On a window-cleaning robot each rubber track runs in a well that opens into the suction chamber. This part closes the well from above and carries the outboard ends of the two axles.

Frame: x along the track, y up from the glass, z inboard from the track's middle.

- Axles at x = ±27.5, y = 19.5. The track's outside runs at a radius of 19.5 mm round them and is 16 mm wide.
- Each axle ends at z = -13.8 in a 4 x 7 x 3 mm bronze bush, from z = -11 to -14.
- A gear plate closes the inboard side at z = 11.5. A 0.8 mm tongue on it enters this part, with a radius of 20.85 mm round the axles. It has ST2.2 holes at (±54, 17.2), (-22, 45.2) and (15, 45.2). Tracks must be changeable without opening the gears behind the plate.
- Foam on the chassis seals at y = 14. Chassis bosses for ST2.9 screws end at y = 21, at x = ±41, z = -18.
- Suction: 3 kPa. Each bush takes 11 N upward and up to 23 N along the track.
- 100,000 a year.

The hood is an arch with an inside radius of 21 mm, which clears the tread by at least 1.2 mm after draft and fits over the plate's tongue with 0.15 mm to spare. Its 2 mm walls end in one flat edge at y = 14 that presses on the foam on three sides; the gear plate closes the fourth.

Air must not leak in along the axles, so the bush seats are blind. Each is a boss 10.4 mm across, bored 6.92 mm for a press fit, with a small recess beyond for the axle's end.

Four ears take the plate's screws from the outboard side. The hood therefore comes off, and the track with it, while the gears stay shut. Two lugs on the back wall stand on the chassis bosses.

Glass-filled PA6 keeps the bush seats stiff and in place under the belt's pull. The hood is injection moulded, drawn along the axles; one slide forms the sealing edge and the holes in the lugs.

The part in CadQuery (millimetres):

```python
"""Track hood."""

import cadquery as cq

WALL = 2
DRAFT, CORE_DRAFT = 1, 0.6
LEAD_IN = 0.3
INSIDE_R = 1
CLEAR = 3.2
SMALL_CLEAR = 2.4
DECK_Z = 13
WELL_W = 23
GASKET_GAP = 1
TRACK_R = 19.5
WHEELBASE = 55
BUSH_BORE, BUSH_D, BUSH_L, BUSH_Z = 4, 7, 3, 11  # ISO 2795 bush, shut in between the shoulders of its seat and its axle
DRIVEN, IDLER = (WHEELBASE / 2, TRACK_R), (-WHEELBASE / 2, TRACK_R)
HOOD_Y, HOOD_R, HOOD_Z = DECK_Z + GASKET_GAP, 21, WELL_W / 2
HOOD_EARS = {(-54, 17.2): 180, (54, 17.2): 0, (-22, 45.2): 90, (15, 45.2): 90}  # screwed from outboard, so a track is changed with the gears shut
HOOD_SCREWS = list(HOOD_EARS)
HOOD_EAR_W = 5.4
HOOD_EAR_T = 3
LUG_Y, LUG_T, LUG_W = 21, 2.5, 8
HOOD_LUGS = [(-41, -18), (41, -18)]


def posts(spots, z0, z1, d, taper=0):
    """Round posts that are d across at z0 and narrow by the taper on their way to z1."""
    return cq.Workplane("XY", origin=(0, 0, z0)).pushPoints(spots).circle(d / 2).extrude(z1 - z0, taper=taper)


def bores(spots, z0, z1, d):
    """Holes that are d across, with a lead-in at their mouth z0, and end at z1."""
    way = 1 if z1 > z0 else -1
    lead_in = posts(spots, z0, z0 + way * (LEAD_IN + 0.1), d + 2 * LEAD_IN, 45)
    return posts(spots, z0, z1, d).union(lead_in)


def tunnel(r, foot, z1, edge):
    """The arch over both wheels, from the open side of the hood to z1, where its edge is rounded."""
    x = WHEELBASE / 2
    return (
        cq.Workplane("XY", origin=(0, 0, HOOD_Z))
        .moveTo(-x - r, foot)
        .lineTo(x + r, foot)
        .lineTo(x + r, TRACK_R)
        .tangentArcPoint((x, TRACK_R + r), relative=False)
        .lineTo(-x, TRACK_R + r)
        .tangentArcPoint((-x - r, TRACK_R), relative=False)
        .close()
        .extrude(z1 - HOOD_Z, taper=CORE_DRAFT)
        .faces("<Z")
        .edges()
        .fillet(edge)
    )


back, seat = -HOOD_Z - WALL, -BUSH_Z - BUSH_L
hood = tunnel(HOOD_R + WALL, HOOD_Y - 5, back, INSIDE_R + WALL)
for (x, y), outward in HOOD_EARS.items():
    ear = (
        cq.Workplane("XY", origin=(x, y, HOOD_Z))
        .transformed(rotate=(0, 0, outward))
        .center(-4, 0)
        .slot2D(HOOD_EAR_W + 8, HOOD_EAR_W)
        .extrude(-HOOD_EAR_T, taper=DRAFT)
    )
    hood = hood.union(ear)
hood = hood.cut(tunnel(HOOD_R, HOOD_Y - 10, -HOOD_Z, INSIDE_R))
hood = hood.cut(cq.Workplane("XY").box(200, HOOD_Y, 100, centered=(True, False, True)))
hood = hood.cut(bores(HOOD_SCREWS, HOOD_Z - HOOD_EAR_T, HOOD_Z, SMALL_CLEAR))

# Seats of the bushes
for spot in (DRIVEN, IDLER):
    boss = (
        cq.Workplane("XY", origin=(0, 0, seat - WALL))
        .center(*spot)
        .circle((BUSH_D + 3.4) / 2)
        .extrude(-HOOD_Z - seat + WALL, taper=-CORE_DRAFT)
    )
    hood = hood.union(boss)
hood = hood.cut(bores([DRIVEN, IDLER], -HOOD_Z, seat, BUSH_D - 0.08))
hood = hood.cut(posts([DRIVEN, IDLER], seat, seat - 0.5, BUSH_BORE + 0.8))

# Feet that stand out from the back wall, to be screwed down on the chassis
for x, z in HOOD_LUGS:
    lug = (
        cq.Workplane("XY", origin=(x, LUG_Y + LUG_T / 2, back))
        .rect(LUG_W, LUG_T + 0.1)
        .extrude(z - 4 - back, taper=CORE_DRAFT)
    )
    hood = hood.union(lug)
hood = hood.cut(
    cq.Workplane("XZ", origin=(0, LUG_Y + LUG_T / 2, 0))
    .pushPoints(HOOD_LUGS)
    .circle(CLEAR / 2)
    .extrude((LUG_T + 1) / 2, both=True)
)

result = hood
```
